Cover for the flight board of a toy drone; it also glows with the board's lamps. Datum: top of the tray's lip, on the centre line.

- Lip: radius 21.9, with openings 6.2 mm wide at +x and -x.
- Pegs in those openings: 2.2 mm wide, axis 3.0 below the lip, from radius 20 to 24, flat underneath.
- Board: radius 20.1, from 0.7 to 1.7 above the lip. A tab 18.4 wide reaches radius 21.3 at -y and must show.
- Switch at y = +11: body up to 5.2, lever 1.5 square up to 9.2. The lever's middle moves from x = -1 to +1, worked by a fingertip.
- Foam block at y = -17 to -11, 7 wide, up to 4.7.
- Crashes reach 244 m/s². It must come off by hand for service.
- 60,000 a year.

It has to pass light and snap on repeatedly, so it is white polycarbonate, injection moulded with a 1 mm wall.

- At 43 mm across it sits on the lip and clears the board's edge by nearly 0.4 mm. At 8.1 mm high it clears the switch body and foam, and leaves the lever about 1.2 mm proud for a fingertip.
- A slot of 6.6 x 2.4 mm lets the lever travel.
- A notch 19 mm wide and 1.9 high shows the board's tab.
- Two ears, 5.8 mm long, each split into two prongs round a peg. The slot between them is 2.4 mm wide and narrows to 1.5 below the peg. Each prong springs about 0.37 mm, near 3% strain, which polycarbonate takes briefly if the root is rounded. In sharp corners at the rim the strain would climb well above 3%, and the ears could crack after repeated removal. So the corners on both sides of each prong's root have a 0.5 mm radius, for which the pegs and the lip's openings leave room.
- The barbs slope at 45°, so a pull spreads the prongs. I estimate 15 N to take the dome off, still to be tested.

The gaps in the ears lie across the mould's draw, so each ear needs a slide.

CAD program (build123d, mm):

```python
"""Dome."""

import math
from build123d import *

DRAFT = 1
SIDE_DRAFT = 0.6  # default angle of lean(); no wall of the dome uses it
PLAY = 0.2  # of slip fits and under catches: twice what a moulding strays
TRAY_TOP = -30.3
PEG_D = 2.2
PEG_Z = -33.3
DOME_R, DOME_H, DOME_T = 21.5, 8.1, 1
DOME_SKIRT, DOME_CROWN_R, DOME_CROWN_DROP = 1.6, 15.5, 0.3
NOTCH_W, NOTCH_H = 19, 1.9
SLOT_L, SLOT_W = 6.6, 2.4
EAR_W, EAR_TIP_W, EAR_L, EAR_BARB, EAR_ROOT_R = 4.7, 4, 5.8, 0.35, 0.5
SWITCH_Y = 11


def lean(height, angle=SIDE_DRAFT):
    """How far a drafted wall leans over its height."""
    return abs(height) * math.tan(math.radians(angle))


def extrude_drafted(amount, angle=DRAFT, mode=Mode.ADD):
    """Extrudes the last level sketch up or down, with walls that lean in by the draft."""
    solids = []
    for prism in extrude(amount=amount, mode=Mode.PRIVATE).solids():
        box = prism.bounding_box()
        base = Plane((0, 0, box.min.Z if amount > 0 else box.max.Z), z_dir=(0, 0, amount))
        solids.append(prism.draft([f for f in prism.faces() if abs(f.normal_at().Z) < 0.5], base, angle))
    return add(solids, mode=mode)


def dome_body(inset):
    """The dome as a solid, or with inset its inside; the skirt runs down to the tips of the ears."""
    r, top = DOME_R - inset, DOME_H - inset
    skirt, crown = (r - lean(DOME_SKIRT, DRAFT), DOME_SKIRT), (DOME_CROWN_R, top - DOME_CROWN_DROP)
    with BuildPart() as body:
        with BuildSketch(Plane.XZ):
            with BuildLine():
                Polyline((0, top), (0, -EAR_L), (r + lean(EAR_L, DRAFT), -EAR_L), skirt)
                cap = TangentArc((0, top), crown, tangent=(1, 0))
                Spline(crown, skirt, tangents=(cap % 1, (lean(1, DRAFT), -1)), tangent_scalars=(1.2, 1.2))
            make_face()
        revolve(axis=Axis.Z)
    return body.part


def dome_notch():
    """Where the board's tab shows."""
    with BuildPart() as notch:
        with BuildSketch():
            with Locations((0, -DOME_R)):
                Rectangle(NOTCH_W, 8)
        extrude_drafted(NOTCH_H, 3)
    return notch.part


peg = PEG_Z - TRAY_TOP
with BuildPart() as dome:
    add(dome_body(0))
    add(dome_body(DOME_T), mode=Mode.SUBTRACT)
    with BuildSketch(Plane.YZ) as ears:  # each ear is two prongs that snap round a peg of the tray; the barbs slope at 45 degrees, so some 15 N pull the dome off
        with Locations((0, -EAR_L)):
            Rectangle(3 * DOME_R, EAR_L, align=(Align.CENTER, Align.MIN))
        gap, throat = (PEG_D + PLAY) / 2, PEG_D / 2 - EAR_BARB
        barb = peg - gap - EAR_BARB
        for side in (1, -1):
            prong = [(gap, 0), (gap, barb + gap - throat), (throat, barb), (throat, barb - 0.25), (gap + 0.1, -EAR_L), (EAR_TIP_W / 2, -EAR_L), (EAR_W / 2, 0)]
            Polygon(*[(side * y, z) for y, z in prong][::side], align=None, mode=Mode.SUBTRACT)
        fillet([v for v in ears.vertices().group_by(Axis.Y)[-1] if abs(v.X) < EAR_W], EAR_ROOT_R)  # both sides of each prong's root, against cracks
    extrude(amount=2 * DOME_R, both=True, mode=Mode.SUBTRACT)
    add(dome_notch(), mode=Mode.SUBTRACT)
    with BuildSketch(Plane.XY.offset(DOME_H)):
        with Locations((0, SWITCH_Y)):
            RectangleRounded(SLOT_L, SLOT_W, 0.9)
    extrude(amount=-2 * DOME_T, mode=Mode.SUBTRACT)

result = dome.part
```
